Four swinging blades of a robotic mower need a carrier that spins at 2,700 rpm, in either direction, in wet grass and among small stones. Heights are taken from the blades' underside. The carrier bolts up against a motor hub with its seat at 11 mm, a 14 mm spigot and three M4 screws on a 13 mm radius, driven from below. A further screw and washer in the shaft's end hang down to 3.9 mm. Each blade is 35 x 18 x 0.8 mm, weighs about 3 g and reaches 24.5 mm beyond its hole; it turns on an M4 screw with a 1.3 mm long shoulder. The blades must cut a circle of 220 mm. A shield roofs the space at 14 mm. 20,000 are wanted a year.

The circle fixes the pivots: with the corners of an 18 mm wide blade at 110 mm, they lie on a radius of 85 mm. At 2,700 rpm a blade pulls outward with 0.0032 kg x 0.093 m x 283² = 24 N. The disc's own rim, at 27 m/s, sees only about 1 MPa. So a moulding in PA6-GF30 is strong enough, and it doesn't rust.

The disc is dished. Its middle sits at the hub's 11 mm and the rim drops to 1.3 mm above the blades' underside, so the hub's screw heads stay above the cutting plane and out of the grass. The wall is 3 mm throughout, and the rim ends at 96 mm, 11 mm outside the pivots.

Plastic threads would wear with every change of blades. Four 10 mm bosses therefore have 5 mm holes for brass M4 inserts. The 1.3 mm shoulder leaves a blade 0.5 mm of play, so it swings back when it hits a stone.

The part in build123d (millimetres):

```python
"""Main disc."""

import math
from build123d import *

WALL = 3
BLADE_T = 0.8
BLADE_PLAY = 0.5
MAIN_PIVOT_R = 85
DISC_SEAT = 11
HUB_SCREW_R = 13


def tan(degrees):
    return math.tan(math.radians(degrees))


def polar(radius, count, first=0):
    """Points evenly spaced on a circle."""
    return [(radius * math.cos(a), radius * math.sin(a)) for a in (math.radians(first + 360 * k / count) for k in range(count))]


def pin(x, y, z0, z1, d, draft=0):
    """A round post or hole from z0 to z1. It measures d at z1, and widens toward z0."""
    plane, height = Plane((x, y, z0), z_dir=(0, 0, math.copysign(1, z1 - z0))), abs(z1 - z0)
    return Solid.make_cone(d / 2 + height * tan(draft), d / 2, height, plane) if draft else Solid.make_cylinder(d / 2, height, plane)


pivot_r = MAIN_PIVOT_R
blades = 4

under, rim = BLADE_T + BLADE_PLAY, pivot_r + 11
with BuildPart() as plate:
    with BuildSketch(Plane.XZ):
        Polygon((7.6, DISC_SEAT), (7.1, DISC_SEAT - 0.5), (7.1, DISC_SEAT - WALL), (20, DISC_SEAT - WALL), (35, under), (rim, under), (rim - 0.3, under + WALL), (36, under + WALL), (21, DISC_SEAT), align=None)
    revolve()
    add([pin(x, y, under + 1, under + 9, 10, 1.5) for x, y in polar(pivot_r, blades)])
    add([pin(x, y, under, under + 7, 5) for x, y in polar(pivot_r, blades)] + [pin(x, y, 0, DISC_SEAT, 4.5) for x, y in polar(HUB_SCREW_R, 3, 60)], mode=Mode.SUBTRACT)

result = plate.part
```
